- Carries a HEPA filter flat above an air duct, so that air reaches the duct only through the filter.
- Datum: the duct's centre, with y toward the operator. The duct's walls meet the deck from below at x = ±280 and y = ±310 mm.
- The filter, 610 x 610 mm and 4.2 kg, is centred on the duct. It seals downward with a square gasket, 574 mm inside and 606 outside, and is changed from the front.
- Its front clamp has screw holes at y = 329, x = 0 and ±220.
- An intake hood, from y = -377 to 449, has flanges from x = ±415 to ±440; M5 screws go in at x = ±429, y = -260 and 330. A prefilter, 826 x 48 mm, stands between y = 401 and 449.
- All screws are driven from above.
- Suction on the filter: up to 500 Pa, or 190 N.
- Room: x = ±445, y = -400 to 455.
- Damp, warm air below; no rust or particles.
- 30 a year.

The filter is only as good as its seat, so the deck is one flat sheet without a joint under the gasket. Its opening is 550 mm square, which leaves 12 mm of sheet inside the gasket all round. The gasket's middle runs within 15 mm of a duct wall on every side. The walls therefore support the seat, and 2 mm of sheet stays flat under the clamp and the 190 N of suction.

Outside that, the deck is as large as what stands on it: 880 mm wide for the hood's flanges, and 829 mm deep so that the hood's rear wall and the prefilter both stand on it.

Two millimetres would give an M5 thread only 2.5 turns. Seven 6.4 mm holes take press-in nuts instead, four for the hood and three for the clamp, so the clamp is undone from above with one key. The nuts must be of precipitation-hardened stainless steel: ordinary stainless ones are no harder than the sheet and would not grip in it. All seven lie outside the duct, so none can leak past the filter.

It is laser-cut 316L, which is welded to the duct and electropolished with it.

The part in build123d (millimetres):

```python
"""Filter deck. The origin lies on its underside, 30 mm behind the duct's centre; y points toward the operator."""

from build123d import *

PLENUM = 560
PLENUM_Y = 30
FILTER_DECK_T = 2
FILTER_DECK = (-440, 440, -350, 479)
FILTER = 610
CLAMP_SCREWS = [(24, y) for y in (-220, 0, 220)]
HOOD_SCREWS = [(x, y) for x in (-429, 429) for y in (-230, 360)]
ADD, CUT = Mode.ADD, Mode.SUBTRACT
MIDDLE = ((0, 0),)


def mid(box):
    return (box[0] + box[1]) / 2, (box[2] + box[3]) / 2


def size(box):
    return box[1] - box[0], box[3] - box[2]


def centred(w, h, at=(0, 0)):
    return at[0] - w / 2, at[0] + w / 2, at[1] - h / 2, at[1] + h / 2


def rect(box, r=0, mode=ADD):
    with Locations(mid(box)):
        RectangleRounded(*size(box), r, mode=mode) if r else Rectangle(*size(box), mode=mode)


def holes(d, points=MIDDLE):
    with Locations(*points):
        Circle(d / 2, mode=CUT)


CLINCH_D = 6.4
FILTER_HOOK, FILTER_CLAMP = (Pos(0, PLENUM_Y, 0) * Rot(0, 0, a) * Pos(FILTER / 2, 0, 0) for a in (-90, 90))

with BuildPart() as part:
    with BuildSketch():
        rect(FILTER_DECK, 6)
        rect(centred(PLENUM - 10, PLENUM - 10, (0, PLENUM_Y)), 6, CUT)
        holes(CLINCH_D, HOOD_SCREWS)
        with Locations(FILTER_CLAMP):
            holes(CLINCH_D, CLAMP_SCREWS)
    extrude(amount=FILTER_DECK_T)

result = part.part
```
